Design the nut that clamps a centrifuge rotor onto its cone-shaped shaft, stays captive in the rotor, pushes it off the cone when unscrewed, and holds the knob of the rotor's lid. From the hub face that it presses on, the shaft's M10 x 1.5 thread stands 8 mm up in a 26 mm pocket, a circlip has its underside at 9 mm and leaves a free circle of 17.7 mm between its lugs, a 6 x 45 mm dowel crosses at 26 mm as the handle, and the knob's M8 x 1.25 female thread begins at 35.5 mm and is 13 mm deep. Users tighten it by hand to about 2.5 N m, put about 0.9 N m on the knob and lift the loaded rotor, about 39 N, by the dowel; it spins at 11,000 rpm, is autoclaved at 121 °C, and is made 1,500 times a year.

Clamping, jacking and holding the lid all happen on one axis, so this is a single turned part, which also suits 11,000 rpm. Stainless 303 stands the autoclave and cuts clean threads.

The 25.4 mm flange turns freely in the 26 mm pocket. It is 3 mm thick, so it meets the circlip after rising 6 mm. The shaft's thread still holds for 2 mm more, and those 2 mm lift the rotor off its cone. The 16 mm body passes the circlip's lugs with about 0.9 mm to spare.

The M10 thread is 11 mm deep in a 15 mm hole, so the shaft's end can't bottom before the flange clamps. The cross hole is 5.98 mm, for a press fit on the dowel.

On top, an M8 stud reaches 45.5 mm and gives the knob 10 mm of thread. A 6.2 mm neck lets the threading tool run out. At 0.9 N m the knob pulls with about 900 / (0.2 x 8) = 563 N, or 19 MPa in the neck's 30 mm².

The part in build123d (millimetres):

```python
"""Rotor nut."""

from build123d import *

UP = (Align.CENTER, Align.CENTER, Align.MIN)
FLIP = Rot(X=180)
TO_FRONT = Rot(X=90)
POCKET_D = 26
NUT_D, NUT_H, NUT_FLANGE_D, NUT_FLANGE, NUT_THREAD, NUT_PITCH, NUT_GRIP = 16, 32, POCKET_D - 0.6, 3, 10, 1.5, 8
HANDLE_Z = 26
HANDLE_HOLE = 5.98
STUD_THREAD = 8
STUD_L = 13.5
STUD_RELIEF = (6.2, 3)
NUT_TAP = (NUT_THREAD, NUT_PITCH, NUT_GRIP + 3, NUT_GRIP + 7)


def turned(*points):
    """Body of revolution about z from (radius, z) corners."""
    with BuildPart() as body:
        with BuildSketch(Plane.XZ):
            Polygon(*points, align=None)
        revolve()
    return body.part


def ring(outer, inner, height):
    return turned((inner / 2, 0), (outer / 2, 0), (outer / 2, height), (inner / 2, height))


def tap_drill(d, pitch):
    return round(d - pitch + 0.01, 1)


def tapped_hole(d, pitch, thread, depth):
    """A blind tapped hole from z = 0 downward, with the drill's point."""
    core = tap_drill(d, pitch) / 2
    return turned((0, 0), (0, -depth - 0.6 * core), (core, -depth), (core, -thread), (d / 2, -thread), (d / 2, 0))


with BuildPart() as nut:
    Cylinder(NUT_FLANGE_D / 2, NUT_FLANGE, align=UP)
    Cylinder(NUT_D / 2, NUT_H, align=UP)
    with Locations((0, 0, NUT_H)):
        Cylinder(STUD_THREAD / 2, STUD_L, align=UP)
        add(ring(NUT_D, *STUD_RELIEF), mode=Mode.SUBTRACT)
    chamfer(nut.edges().sort_by(Axis.Z)[-1], 0.8)
    add(FLIP * tapped_hole(*NUT_TAP), mode=Mode.SUBTRACT)
    with Locations(Pos(Z=HANDLE_Z) * TO_FRONT):
        Hole(HANDLE_HOLE / 2)

result = nut.part
```
